A drone's battery slides in from the tail onto a tray. Above it is a gap to the deck, and two pieces in that gap must keep the pack from jumping. Heights are from the floor; y is from mid-length, toward the tail.

- Deck underside at height 329, battery top at 314.
- The battery lies from y = -55 to 155 and weighs 4.3 kg.
- Each piece sits 45 mm to one side of the middle. Two M3 screws pass up through it and the deck at y = ±25, into the threaded posts of a circuit board above, and must be reachable from below.
- The deck is open within 33 mm of the middle between y = ±55, and within 50 mm of it beyond y = 86 and y = -70. Warm air rises there and must not be blocked.
- A 5 g jolt pushes up with 105 N on each piece.
- The pack must enter without catching. It gets warm in use.
- 200 a year.

Only height has to be filled here, not area, so the shoe is a thin upright rib under a narrow foot. The rib is 3 mm thick and reaches 14.5 mm down, which leaves 0.5 mm over the battery.

It runs from y = -32 to 85 and so stays on solid deck. The last 12 mm toward the tail rise by 5 mm, and lead the pack under.

The foot is 10 mm wide and 2 mm thick. Round each screw the rib is cut away over 8 mm, so the head and a key have room from below. The remaining edge is about 89 mm long, so a jolt presses on it with 105/(3 × 89) = 0.4 MPa on average. The pack's middle, at y = 50, is only 23 mm from the end of the level edge, so the pressure grows toward the tail and peaks there at about 2 × 105/(3 × 3 × 23) = 1 MPa. ASA bears that easily.

I print it in ASA, which bears the pack's warmth better than PLA would. It is built with the foot down on the bed, so the rib grows straight up without support, and the jolt presses the layers together.

The part in build123d (millimetres):

```python
"""Battery shoe. Hangs under the lower deck and keeps the battery down on its tray.

z = 0 is the deck's underside, 329 above the floor; x = 0 is the shoe's own middle, 45 from the drone's; y is from the drone's mid-length.
"""

from build123d import *

PLATE = 3  # decks, bulkheads, trays and motor plates
CLEAR = {2: 2.4, 3: 3.4, 4: 4.5, 5: 5.3, 6: 6.6}
ARM_Z = 347
DECK_GAP = 30
LOWER_Z = ARM_Z - DECK_GAP / 2 - PLATE
BOX = (132, 336, 200)
BOX_Z = 28
TRAY_Z = BOX_Z + BOX[2] + 3
BATTERY = (132, 210, 80)
SHOE, SHOE_Y, SHOE_PLAY, SHOE_FOOT = 3, (-32, 85), 0.5, (10, 2)  # above it
BOARD_HOLES = (90, 50)
HIGH = (Align.CENTER, Align.CENTER, Align.MAX)
CUT = Mode.SUBTRACT


def two(pitch):
    return [(0, -pitch / 2), (0, pitch / 2)]


def block(x, y, z, mode=Mode.ADD):
    """A box between the given limits, in the builder that is open."""
    with Locations((sum(x) / 2, sum(y) / 2, sum(z) / 2)):
        Box(abs(x[1] - x[0]), abs(y[1] - y[0]), abs(z[1] - z[0]), mode=mode)


drop = LOWER_Z - TRAY_Z - PLATE - BATTERY[2] - SHOE_PLAY
with BuildPart() as shoe:
    with BuildSketch(Plane.YZ):
        Polygon((SHOE_Y[0], 0), (SHOE_Y[0], -drop), (SHOE_Y[1] - 12, -drop), (SHOE_Y[1], 5 - drop), (SHOE_Y[1], 0), align=None)
    extrude(amount=SHOE / 2, both=True)
    with Locations(*two(BOARD_HOLES[1])):
        Box(SHOE_FOOT[0], 8, drop, align=HIGH, mode=CUT)
    block((-SHOE_FOOT[0] / 2, SHOE_FOOT[0] / 2), (SHOE_Y[0], SHOE_Y[1]), (-SHOE_FOOT[1], 0))
    with Locations(*two(BOARD_HOLES[1])):
        Hole(CLEAR[3] / 2)

result = shoe.part
```
